- Holds one leg of a carrying handle on an instrument. The user undoes it by hand, without tools.
- Datum: the top of the instrument's upright, on the screw's axis.
- Upright: an aluminium boss rises 5 mm above the datum, with a blind M5 thread 6.3 mm deep.
- Handle leg: a 5.3 mm hole through its floor, whose upper face lies about 8.3 mm above the datum and falls outward by 1.6°.
- Above that floor is a window in the leg, 36 mm high, 26 mm wide at the bottom and 6 mm at the top. The screw goes in through it sideways, 9 mm above its final place, and is turned there.
- Load: 6 kg lifted with a jerk of three times its weight, shared by two screws: 88 N upward.
- Rain, gloves; 6,000 a year.

The window shapes this screw: it must pass in sideways, yet leave something to grip. The whole screw is 20.3 mm long. Its head is 10.4 mm across, and lifted by 9 mm it still passes where the window has narrowed to about 14 mm.

A smooth head would slip in wet gloves. A pinch of 40 N at a friction of 0.2 would turn it with 0.08 N m, while clamping the leg against 88 N takes about 0.09 N m (0.2 × 5 mm × 88 N), with nothing to spare. So the head's straight side has a straight knurl of 1 mm pitch, 0.4 mm deep and finished to the same 10.4 mm. On it gloves hold as at a friction of about 0.5, so the same pinch gives 0.21 N m and clamps the leg with some 210 N. The lift of 88 N hardly adds to that.

Under the head a collar of 8 mm bears on the leg's floor. The floor's slope makes it touch on one side first. Over the collar's width the slope drops 0.2 mm, far more than 210 N can bed, so the load stays near the rim, up to 4 mm off the axis. There the collar dents the leg's cast aluminium by about 0.014 mm, until some 1.3 mm² carries the 210 N at the yield of 160 MPa.

The M5 thread reaches down to the datum and engages 5 mm of the boss, one diameter. It stops short of the blind end, so the collar always seats first. Between thread and collar the shank is 4 mm, the weakest section: 210 N over 12.6 mm² is 17 MPa, and on its lever of 4 mm it bends the shank with another 134 MPa. Half-hard C360 bears at least 170 MPa, so it carries these 151 MPa. Pinched twice as hard, the shank yields at its skin, but only just holds: it gets 1.7 N m, and bends right through at 1.8 N m (170 MPa × 4³ / 6).

The piece is small and, but for the knurl, round all over, so it is turned from bar and knurled in the same lathe. Brass C360 cuts quickly, doesn't rust, and doesn't gall in the aluminium thread. In rain, though, it makes the aluminium corrode, which can seize the thread; so the thread gets water-resistant grease at assembly, and again whenever it runs dry.

The part in CadQuery (millimetres):

```python
"""Thumb screw."""

import cadquery as cq

YOKE_TOP = 271
THUMB_BOSS_H = 5
WINDOW_Z = (279, 315.5)
HEAD_R, KNURLS, KNURL_DEPTH = 5.2, 33, 0.4  # a straight knurl of 1 mm pitch, for wet gloves

THUMB_SEAT = WINDOW_Z[0] + 0.3 - YOKE_TOP

screw = (
    cq.Workplane("XZ")
    .moveTo(0, 0)
    .lineTo(2.5 - 0.6, 0)
    .lineTo(2.5, 0.6)
    .lineTo(2.5, THUMB_BOSS_H + 1)
    .lineTo(2, THUMB_BOSS_H + 1)
    .lineTo(2, THUMB_SEAT)
    .lineTo(4, THUMB_SEAT)
    .lineTo(4, THUMB_SEAT + 2.5)
    .lineTo(HEAD_R - 0.5, THUMB_SEAT + 2.5)
    .lineTo(HEAD_R, THUMB_SEAT + 2.5 + 0.5)
    .lineTo(HEAD_R, THUMB_SEAT + 12 - 1.2)
    .tangentArcPoint((HEAD_R - 1.2, THUMB_SEAT + 12), relative=False)
    .lineTo(0, THUMB_SEAT + 12)
    .close()
    .revolve(360, (0, 0, 0), (0, 1, 0))
)

# the knurl's 90 degree grooves run out in the head's chamfer and round, and pass clear of the collar
mouth = KNURL_DEPTH + 0.05
groove = (
    cq.Workplane("XY")
    .polyline([(0, 0), (mouth, -mouth), (mouth, mouth)])
    .close()
    .extrude(THUMB_SEAT + 13)
    .val()
)
grooves = (
    cq.Workplane("XY")
    .polarArray(HEAD_R - KNURL_DEPTH, 360 * 0.5 / KNURLS, 360, KNURLS)
    .eachpoint(lambda loc: groove.moved(loc))
)

result = screw.cut(grooves)
```
